- A sprung rocker carries a driving wheel and swings 4 degrees each way on this pin.
- Measured outward from the inner face of the frame's rib: the rib is 6 mm thick, and the outer lug spans 118 to 128 mm. Both are reamed to 25 mm in line.
- The rocker turns on two PTFE-lined bushes of 25.08 mm bore, at 6.5 to 28 and 96 to 117.5 mm.
- A keeper plate with a 9 mm hole on the pin's axis is screwed flat on the lug's outer face.
- Load: about 700 N from driving; 4 kN, mostly on the outer bush, when the rocker hits its end stop.
- The pin goes in from outside, and must come out again for service.
- Floor dust; no regular greasing. 240 a year.

PTFE-lined bushes run without grease only on a hard, smooth surface, so I cut the pin from hardened shafting. Its ends are faced and chamfered, and it is ground to 24.95 mm. That leaves 0.05 mm in the reamed holes, so it slides in by hand, and 0.13 in the bushes.

Strength isn't critical. With 4 kN on the outer bush, 16 mm from the lug's middle, the bending moment is about 55 N m; over 1,530 mm³ that gives 36 MPa.

The pin is 129 mm long: flush with the lug's outer face, where the keeper lies, and 1 mm through the rib. The inner end has a 1 mm chamfer, to find the bushes and the far hole. An M8 thread, 20 deep in the soft core of the outer end, takes the keeper's screw and will also take a puller.

The part in OpenSCAD (millimetres):

```openscad
// Pivot pin. z runs outward from its inner end, which lies 1 mm inward of the rib's inner face: z is the brief's measure plus 1.

$fn = 96;
eps = 0.01;

PITCH = 1.25;  // M8
TAP_DRILL = 6.8;
LEAD_IN = 0.5;
RIB_Y = 104;
PIN_D = 25;
PIN_PLAY = 0.05;
LUG_Y = 222;
LUG_T = 10;
PIN_L = LUG_Y + LUG_T - RIB_Y + 1;

THREAD_D = 8;
THREAD_DEEP = 20;  // in the pin's outer end


// A shaft with a chamfer at each end.
module shaft(d, l, start = LEAD_IN, end = LEAD_IN) {
    r = d / 2;
    rotate_extrude()
        polygon([
            [0, 0], [r - start, 0], [r, start],
            [r, l - end], [r - end, l], [0, l]
        ]);
}

// A drilled hole that ends in the drill's point.
module blind(d, deep) {
    rotate_extrude()
        polygon([[0, -deep - 0.3 * d], [d / 2, -deep], [d / 2, eps], [0, eps]]);
}

module tapped(size, deep) {
    blind(TAP_DRILL, deep + 3 * PITCH);
    translate([0, 0, -deep])
        cylinder(d = size, h = deep + eps);
}


difference() {
    shaft(PIN_D - PIN_PLAY, PIN_L, start = 1);
    translate([0, 0, PIN_L])
        tapped(THREAD_D, THREAD_DEEP);
}
```
